- 100 a year, for the rear of a humanoid robot's waist.
- Job: close the back of the waist column, and hold a two-part cover to it. Technicians take it off to reach fuses.
- Datum: hip axis and vertical waist axis cross at zero; y backward, z up; mm.
- Column: 85 in diameter. Its foot, 112 across from z = 54 to 60, has an M3 thread at x = 0, y = 56, z = 57, facing backward.
- Front cover: meets this part at y = 0, 130 wide at z = 72, 126 at z = 102, 136 at z = 134 to 162, 110 at z = 193. It has pilot holes for 2.9 × 16 tapping screws at x = ±52, z = 90 and 150, each for 8 of thread.
- Hip rings of 105 diameter lie around the hip axis from x = ±52 outward.
- The torso's frame turns above z = 194.5, and its shells hang lower. Stay within 92 of the waist axis from z = 136, 82 from 165 and 62 from 190.
- It carries only the two covers' weight, in hard landings.

The cover has to come off from behind, so every screw head is on this half. Four 9.5 mm tubes run from the skin to the joint plane. Their heads seat 8 mm short of that plane, which leaves 8 mm of a 16 mm screw for the front cover.

One more boss, 9 mm across, stands on the column's foot with 4 mm under the screw head. This single M3 screw stops the closed cover from turning or lifting.

Ribs at z = 104 and 138 surround the column with 0.1 mm of room, so sideways knocks go into the column and not into the screw. Powder printing holds such a bore only to about 0.3 mm: printed at 85.2, the ribs might pinch the column, or leave more room than the 0.2 mm that the screw has in its hole. So their bore is drawn at 84.8, comes out at 85.1 at most, and is sanded to 85.2 after printing and kept free of paint. The front cover's designer is asked to do the same with its ribs. The lower edge rises from z = 24 at the middle to clear the hip rings, and the top stops at z = 193. The torso's shells hang to z = 190 behind it, and would catch a cover pulled straight back by 3 mm: once unscrewed, it is lowered 4 mm first, for which the hip rings leave room.

PA12, powder printed and painted, gives tubes, ribs and curved 2.5 mm skin in one piece without tooling.

The model, in FreeCAD:

```python
"""Belly back."""

import math
import FreeCAD as App
import Part
from FreeCAD import Vector

WALL = 2.5
CLEARANCE = {2.5: 2.9, 3: 3.4, 4: 4.5, 5: 5.5, 6: 6.6}
PILLAR = 9.5
PAD_Z = 54
COLUMN_D = 85
FOOT_D = 112
FOOT_T = 6
GROOVE = (1.4, 0.7)  # the shells' seams and creases: width, depth
BELLY = [(14, -52, 52, -56, 58, 2.4, 0), (50, -62, 62, -65, 61, 2.4, 0), (72, -65, 65, -70, 61, 2.4, 0), (102, -63, 63, -79, 56, 2.4, 0), (134, -68, 68, -89, 55, 2.3, 0), (162, -68, 68, -79, 55, 2.2, 0), (193, -55, 55, -56, 53, 2, 0)]
BELLY_HEM, BELLY_PILLARS = [(20, 24, 16), (42, 60, 20), (80, 70)], [(x, z) for x in (-52, 52) for z in (90, 150)]
HEM_LINE = [(21, 38), (35, 62), (50, 70), (72, 75)]  # from the front
Y = Vector(0, 1, 0)
Z = Vector(0, 0, 1)


def both_sides(half):
    """The corners of an outline that is symmetric about its second axis."""
    return half + [(-p[0], *p[1:]) for p in reversed(half) if p[0]]


def outline(corners):
    """A face through corners (x, z), in front of the part. A third number rounds the corner."""
    spots, stops = [Vector(c[0], -100, c[1]) for c in corners], []
    for k, corner in enumerate(corners):
        here = spots[k]
        if len(corner) == 2:
            stops.append((here,))
            continue
        back, on = (spots[k - 1] - here).normalize(), (spots[(k + 1) % len(spots)] - here).normalize()
        size, half = corner[2], back.getAngle(on) / 2
        run = size / math.tan(half)
        middle = here + (back + on).normalize() * (size / math.sin(half) - size)
        stops.append((here + back * run, middle, here + on * run))
    edges = []
    for last, stop in zip(stops[-1:] + stops, stops):
        edges.append(Part.LineSegment(last[-1], stop[0]).toShape())
        if len(stop) == 3:
            edges.append(Part.Arc(*stop).toShape())
    return Part.Face(Part.Wire(edges))


def section(x, y0, y1, z0, z1, n, mid):
    """The back half of the outline at height x: y0 to y1 wide at depth mid, and z1 deep. n: 2 an ellipse, 3 full, 6 nearly square."""
    y, half, high = (y0 + y1) / 2, (y1 - y0) / 2, z1 - mid
    turns = [k * math.pi / 200 for k in range(201)]
    rise = [abs(math.sin(t)) ** (2 / n) if 0 < k < 200 else 0 for k, t in enumerate(turns)]
    fine = [Vector(y + half * math.copysign(abs(math.cos(t)) ** (2 / n), math.cos(t)), mid + high * r, x) for t, r in zip(turns, rise)]
    run = [0]
    for p, q in zip(fine, fine[1:]):
        run.append(run[-1] + (q - p).Length)
    points = [fine[0]]
    for k in range(1, 12):
        s = run[-1] * k / 12
        i = sum(r <= s for r in run) - 1
        points.append(fine[i] + (fine[i + 1] - fine[i]) * ((s - run[i]) / (run[i + 1] - run[i])))
    points.append(fine[-1])

    # poles of the cubic spline through the points that leaves both ends square to the widest line
    lift = Y * (run[-1] / 36)
    poles = [points[0], points[0] + lift, *points[1:-1], points[-1] + lift, points[-1]]
    for _ in range(40):
        for k in range(1, 12):
            a, b = 1 / 4 if k == 1 else 1 / 6, 1 / 4 if k == 11 else 1 / 6
            poles[k + 1] = (points[k] - poles[k] * a - poles[k + 2] * b) * (1 / (1 - a - b))
    curve = Part.BSplineCurve()
    curve.buildFromPolesMultsKnots(poles, [4] + [1] * 11 + [4], [float(k) for k in range(13)], False, 3)
    return Part.Wire([curve.toShape(), Part.LineSegment(points[-1], points[0]).toShape()])


def even(rows):
    """Rows at even steps, on curves that pass through the given ones and never overshoot them."""
    steps = [math.hypot(b[0] - a[0], max(abs(v - u) for u, v in zip(a[1:5], b[1:5]))) for a, b in zip(rows, rows[1:])]
    rates = [[(v - u) / h for u, v in zip(a, b)] for a, b, h in zip(rows, rows[1:], steps)]
    slopes = [rates[0], *([2 * p * q / (p + q) if p * q > 0 else 0 for p, q in zip(a, b)] for a, b in zip(rates, rates[1:])), rates[-1]]
    out, count = [], min(max(round(sum(steps) / 15), 8), 24)
    for i in range(count):
        s, k = i * sum(steps) / (count - 1), 0
        while k < len(steps) - 1 and s > steps[k]:
            s, k = s - steps[k], k + 1
        t, h = s / steps[k], steps[k]
        out.append([(1 + 2 * t) * (1 - t) ** 2 * a + t * (1 - t) ** 2 * h * p + t * t * (3 - 2 * t) * b + t * t * (t - 1) * h * q for a, b, p, q in zip(rows[k], rows[k + 1], slopes[k], slopes[k + 1])])
    return out


def belly_body(wall=0.0):
    """A smooth solid through the belly's rows, behind the widest line. With wall: the room inside it, which runs past open ends."""
    rows, past = BELLY, 0
    if wall:
        past = 1
        near = [(rows[max(k - 1, 0)], rows[min(k + 1, len(rows) - 1)]) for k in range(len(rows))]
        rows = [(r[0], *(r[i] + wall * math.hypot(1, (b[i] - a[i]) / (b[0] - a[0])) * (1 if i % 2 else -1) for i in range(1, 5)), *r[5:]) for r, (a, b) in zip(rows, near)]
    first, last = (rows[0][0] - past, *rows[0][1:]), (rows[-1][0] + past, *rows[-1][1:])
    rows = even([first, *rows[1:-1], last])
    return Part.makeLoft([section(*r[:6], r[6] - past) for r in rows], True, False, False, 8)


def stripe(points):
    """A groove's face along points."""
    spots = [Vector(u, -100, v) for u, v in points]
    across = [(spots[min(k + 1, len(spots) - 1)] - spots[max(k - 1, 0)]).normalize().cross(Y) * (GROOVE[0] / 2) for k in range(len(spots))]
    left, right = ([spot + step * way for spot, step in zip(spots, across)] for way in (1, -1))
    curves = []
    for side in (left, right):
        curve = Part.BSplineCurve()
        curve.interpolate(side)
        curves.append(curve.toShape())
    start = Part.LineSegment(right[0], left[0]).toShape()
    end = Part.LineSegment(left[-1], right[-1]).toShape()
    return Part.Face(Part.Wire([curves[0], end, curves[1], start]))


def either_side(points):
    return [stripe([(way * u, v) for u, v in points]) for way in (1, -1)]


def pillars(places, start, end, diameter=PILLAR):
    return [Part.makeCylinder(diameter / 2, end - start, at + along * start, along) for at, along in places]


def screw_tubes(places, grip, head=7):
    """Holes for screws whose heads lie grip short of the places and whose points go on along them."""
    return pillars(places, -grip - 1, 1, CLEARANCE[3]) + pillars(places, -grip - 150, -grip, head)


def belly_pins():
    return [(Vector(x, 0, z), Y * -1) for x, z in BELLY_PILLARS]


def belly_screw():
    return [(Vector(0, FOOT_D / 2, PAD_Z + FOOT_T / 2), Y * -1)]


room = belly_body(WALL)
for pillar in pillars(belly_pins(), -100, 100):
    room = room.cut(pillar)
for z in (104, 138):
    rib = Part.makeBox(200, 200, WALL, Vector(-100, -100, z))
    bore = Part.makeCylinder((COLUMN_D - 0.2) / 2, WALL + 2, Vector(0, 0, z - 1))
    room = room.cut(rib.cut(bore))  # after printing, the bore is sanded to 0.2 over the column

part = belly_body().cut(room)
part = part.cut(outline(both_sides([*BELLY_HEM, (BELLY_HEM[-1][0], 0)])).extrude(Y * 200))

# the grooves cut the skin down to a core
core = belly_body(GROOVE[1])
for face in either_side(HEM_LINE):
    part = part.cut(face.extrude(Y * 200).cut(core))

part = part.cut(Part.makeCylinder((FOOT_D + 0.6) / 2, FOOT_T + 7, Z * (PAD_Z - 1)))
for boss in pillars(belly_screw(), -4, 0, 9):
    part = part.fuse(boss).removeSplitter()
for tube in screw_tubes(belly_screw(), 4) + screw_tubes(belly_pins(), 8):
    part = part.cut(tube)

result = part.removeSplitter()
Part.show(result)
```
